A hand-held dispensing probe is split lengthwise into two shells. Yours is the one with the push button. z runs from the tail end along the tube's axis, x from that axis towards the button; the shells meet at x = 0.

- Length: 133. It is held like a pen, all day.
- End pieces: necks 6 across and 2.1 long at both ends, with collars of 7.2 inside. The tail's collar ends at z 3.6 and holds an O-ring 5 across round the tube, which must be backed at z 3.7.
- Tube guide: 3.2 across, on the axis from z 3.9.
- Circuit board: 30 x 9 x 1, centred at z 105, rear face at x 2, kept forward by posts on the mating shell, which end at x 1.95.
- Button: 7 across at z 102, top at x 14.2, travel 0.3. Lamp at z 117.
- Lead: 2.2 across, enters the tail end at x 7.5; a crimped ring 3.6 across, from z 5, must keep it from being pulled out.
- The mating shell has tongues 0.7 x 0.8 along the inside of the seam from z 8 to 86.

1,000 probes a year, wiped with alcohol.

A closed, light, rounded grip with its seats moulded in calls for injection moulding, and ABS welds well to its mate. The mould opens along x, so the sides have 1.5 degrees of draft.

The walls are 1.5 and the ends 2, which the 2.1 necks span with 0.1 of play. Half-round openings of 6.1 hold the necks, and the collars behind them trap both end pieces without screws. The shell swells from 12 wide at the tail to 16 at z 109, under the fingers, then narrows to 11.

Ribs at the board's four corners end at x 3, and the board sits in a recess of 30.3 x 9.3. The posts keep it at these ribs with 0.05 of play, and take the button's pressure into the mating shell. The button's hole is 7.5, and its cap stands about 1.8 proud.

Grooves 0.05 wider than the tongues line up the seam for welding. The lead's 2.4 hole runs across the mould's opening, so it is drilled afterwards. The crimped ring cannot pass it.

The part in CadQuery (millimetres):

```python
"""Probe button half."""

from math import radians, tan
import cadquery as cq

SIDES = (-1, 1)  # both ways from a middle
DRAFT = 1
PROBE_WALL, PROBE_END, PROBE_SHOULDER, PROBE_L = 1.5, 2, 109, 133
PROBE_ROWS = [(0, 11.5, 12), (PROBE_SHOULDER, 12.5, 16), (PROBE_L, 6, 11)]  # z, front, thickness
PROBE_NECK = 6
LEAD_X, LEAD_D = 7.5, 2.4
TRIGGER_Z = 102
TRIGGER_D = 7
PROBE_LAMP_Z = 117
PROBE_BOARD, PROBE_BOARD_X, PROBE_BOARD_Z = (30, 9, 1), 2, 105
PROBE_DRAFT, PROBE_RIB, LEAD_DEPTH = 1.5, 1.2, 6
TONGUE_W, TONGUE_H, TONGUE_FROM, TONGUE_TO = 0.7, 0.8, 8, 86  # locates the halves for welding
GUIDE_D = 3.2


def drill(plane, point, d, depth):
    return cq.Workplane(plane, origin=point).circle(d / 2).extrude(depth)


def probe_section(row, inset):
    z, front, thick = row
    reach, half = front - inset, thick / 2 - inset
    far = half - reach * tan(radians(PROBE_DRAFT))
    return (
        cq.Sketch()
        .polygon([(0, -half), (reach, -far), (reach, far), (0, half), (0, -half)])
        .vertices(">X")
        .fillet(min(0.42 * thick, 0.85 * (reach + inset)) - inset)
        .moved(cq.Location((0, 0, z)))
    )


def probe_body(inset):
    """The button half of the probe's outer shape, or of the room inside it."""
    end = PROBE_END if inset else 0
    block = (
        cq.Workplane("YZ", origin=(0, 0, PROBE_L / 2))
        .rect(40, PROBE_L - 2 * end - 0.02)
        .extrude(15, taper=DRAFT)
    )
    return (
        cq.Workplane("XY")
        .placeSketch(*[probe_section(row, inset) for row in PROBE_ROWS])
        .loft(ruled=True)
        .intersect(block)
    )


def probe_rib(y, z, width, height):
    """A rib that widens with depth."""
    depth = 15
    grow = 2 * depth * tan(radians(DRAFT / 2))
    return (
        cq.Workplane("YZ", origin=(0, y, z))
        .rect(width, height)
        .workplane(offset=depth)
        .rect(width + grow, height + grow)
        .loft(ruled=True)
    )


def probe_half():
    # ribs behind the O-ring and under the board's corners
    room = probe_body(PROBE_WALL).cut(probe_rib(0, PROBE_END + 2.3, 20, PROBE_RIB))
    for s in SIDES:
        for t in SIDES:
            room = room.cut(probe_rib(s * 6.2, PROBE_BOARD_Z + t * PROBE_BOARD[0] / 2, 7, 2 * PROBE_RIB - 0.3))
    return (
        probe_body(0)
        .cut(room)
        .cut(drill("XY", (0, 0, 0), PROBE_NECK + 0.1, PROBE_END + 0.3))
        .cut(drill("XY", (0, 0, PROBE_L - PROBE_END - 0.3), PROBE_NECK + 0.1, PROBE_END + 0.3))
        .cut(drill("XY", (0, 0, 0), GUIDE_D + 0.1, 8))
    )


def probe_tongues(play, inward, height):
    """Strips along the inside of the seam."""
    foot, shoulder = PROBE_ROWS[0][2] / 2, PROBE_ROWS[1][2] / 2
    inside = [
        (foot + (shoulder - foot) * z / PROBE_SHOULDER - PROBE_WALL, z)
        for z in (TONGUE_FROM - 4 * play, TONGUE_TO + 4 * play)
    ]
    corners = [(y + TONGUE_W + play, z) for y, z in inside] + [(y - inward, z) for y, z in inside[::-1]]
    strips = cq.Workplane("YZ")
    for s in SIDES:
        strips = strips.polyline([(s * y, z) for y, z in corners][::s]).close()
    return strips.extrude(height, taper=3)


length, width, thick = PROBE_BOARD
board = (
    cq.Workplane("YZ", origin=(0, 0, PROBE_BOARD_Z))
    .rect(width + 0.3, length + 0.3)
    .extrude(PROBE_BOARD_X + thick, taper=DRAFT)
)

result = (
    probe_half()
    .cut(probe_tongues(0.05, 0.5, TONGUE_H + 0.1))
    .cut(board)
    .cut(drill("YZ", (6, 0, TRIGGER_Z), TRIGGER_D + 0.5, 10))
    .cut(drill("YZ", (6, 0, PROBE_LAMP_Z), 2, 10))
    .cut(drill("XY", (LEAD_X, 0, 0), LEAD_D, LEAD_DEPTH))
)
```
